- Holds spare nozzles down in their rack while the machine's holder lifts away, so that they stay behind.
- Datum: centre of the rack's top, which is 64 × 20 mm.
- Nozzles stand at x −24, 7 and 23, y 0, and slide in from the rear (+y).
- Each has a 3.97 mm shank above a 7 mm flange; the flange lies just below the rack's top.
- As the holder takes a nozzle, its end comes down to 0.9 mm above the rack.
- Rack: pilot holes for 2.2 mm tapping screws at x −24 and 15, y −6.5.
- Pull: 7 N upward at worst, on one nozzle.
- Sliding contact at each change; must not rust or shed paint.
- 600 a year.

Only 0.9 mm lies between rack and holder, so the keeper must be thin. At 0.61 mm it leaves 0.3 mm free. Stainless sheet gives stiffness at that thickness and needs no coating to wear off. It is laser-cut and tumbled, which takes the burr off the edges that the shanks slide along.

Three slots, 4.4 mm wide, open toward the rear. The shank has 0.2 mm each side, while the 7 mm flange is caught by 1.3 mm each side. The slots end in a round at the nozzle's place.

The strip is 64 mm long and 14 mm deep, from the rack's front edge to 4 mm behind the nozzles. The pull acts up to 10.3 mm from the nearest screw: 7 × 10.3 = 72 Nmm. Even if only 10 mm of the strip's length works, that is 116 MPa, still inside what the steel bears.

CAD program (CadQuery, mm):

```python
"""Nozzle keeper."""

import cadquery as cq

CLEAR = {2: 2.4, 2.5: 2.9, 3: 3.4, 4: 4.5, 5: 5.5}
THIN = 0.61
STATION_SIZE = (64, 20, 24)
STATION_SLOTS = (-24, 7, 23)
KEEPER_SCREWS = [(-24, -6.5), (15, -6.5)]


slots = (
    cq.Workplane("XY")
    .pushPoints([(x, 4) for x in STATION_SLOTS])
    .slot2D(8 + 4.4, 4.4, 90)
    .extrude(THIN)
)
screws = cq.Workplane("XY").pushPoints(KEEPER_SCREWS).circle(CLEAR[2] / 2).extrude(THIN)

keeper = (
    cq.Workplane("XY")
    .center(0, 7 - STATION_SIZE[1] / 2)
    .rect(STATION_SIZE[0], 14)
    .extrude(THIN)
    .edges("|Z")
    .fillet(1)
    .cut(slots)
    .cut(screws)
)

result = keeper
```
